Roof of a disinfection robot's lamp tower: it covers the upper lamp holders and their wiring. Heights are from its top face, on the tower's axis.

- It rests on nine spacers, tops at −1.5 mm: three on a 22 mm radius with M4 threads, and six on 80 mm, 60° apart.
- A round sensor base, 58 mm across, is screwed through it into the inner three; a cable with a plug under 16 mm passes at the centre.
- Inside, a floor disc of 118 mm radius lies at −50 mm. The gap round it must keep fingers out.
- Sensors hang from that disc to −102 mm, out to a 117.5 mm radius; lamp holders reach −82.5 mm.
- An emergency stop button sits in the side on a 34 mm round aluminium boss, 30 mm down.
- A hand may press down with 100 N, 91 mm from the axis.
- The lamp wiring under it is fed from 220 V. The spacers stand on an earthed plate, and the roof has no other earth.
- UV-C from below, disinfectant; it comes off for lamp changes.
- 300 a year.

A round, deep, thin shell at 300 a year suits spinning: one mandrel forms it without a seam. The rim shrinks from a blank of about 380 mm to 242 mm, where quarter-hard 5052-H32 is liable to crack, so the sheet is soft aluminium 5052-O. It takes the weld of the boss too, and isn't harmed by UV-C. The shell is powder coated afterwards, but its underside is masked 10 mm across round each of the three screw holes: there the inner spacers must touch bare metal to earth it.

The outside is 242 mm across in 1.5 mm metal. That leaves 119.5 − 118 = 1.5 mm round the floor disc, too little for a finger, and 2 mm to the sensors. The skirt comes down to −102 mm, level with the sensors' lower ends and 19.5 mm below the lamp holders, so it hides them.

A 30 mm shoulder radius is easy to spin and to wipe. The 100 N hand lands at most 22 mm outside the line between two outer spacers, so the top bends little.

The holes are drilled after trimming: 16 mm at the centre, three of 4.5 mm for the screws, and 34.2 mm for the boss.

The model, in OpenSCAD:

```openscad
// Cap.

$fn = 96;

CLEAR_4 = 4.5;  // clearance hole
LEAD_HOLE = 16;
SPACER_R = 22;
CAP_D = 242;
CAP_H = 102;
CAP_R = 30;
CAP_T = 1.5;
// the stop button stands in the cap's left side, 1460 above the floor
STOP_BOSS_D = 34;
STOP_BOSS_T = 6;
STOP_SEAT = CAP_D / 2 - 1;
STOP_ANGLE = 100;
eps = 0.1;

// Places round the z axis, each turned outward.
module ring_of(radius, count, start = 0) {
    for (k = [0 : count - 1])
        rotate([0, 0, start + k * 360 / count])
            translate([radius, 0, 0])
                children();
}

// A quarter turn about the centre of the cap's rounded edge.
function bend(r, from, to, steps = 32) = [
    for (i = [0 : steps])
        let (a = from + (to - from) * i / steps)
        [CAP_D / 2 - CAP_R + r * cos(a), -CAP_R + r * sin(a)]
];

// The section of the folded sheet.
module folded() {
    polygon(concat(
        [[LEAD_HOLE / 2, 0]],
        bend(CAP_R, 90, 0),
        [[CAP_D / 2, -CAP_H], [CAP_D / 2 - CAP_T, -CAP_H]],
        bend(CAP_R - CAP_T, 0, 90),
        [[LEAD_HOLE / 2, -CAP_T]]
    ));
}

// On the cap.
module stop_place() {
    rotate([0, 0, STOP_ANGLE - 90])
        translate([0, STOP_SEAT, -CAP_R])
            rotate([-90, 0, 0])
                children();
}

// z = 0 is its top.
module cap() {
    difference() {
        rotate_extrude($fn = 360) folded();
        ring_of(SPACER_R, 3)
            translate([0, 0, -CAP_T - eps])
                cylinder(d = CLEAR_4, h = CAP_T + 2 * eps);
        stop_place()
            cylinder(r = STOP_BOSS_D / 2 + 0.1, h = 4 * STOP_BOSS_T, center = true);
    }
}

cap();
```
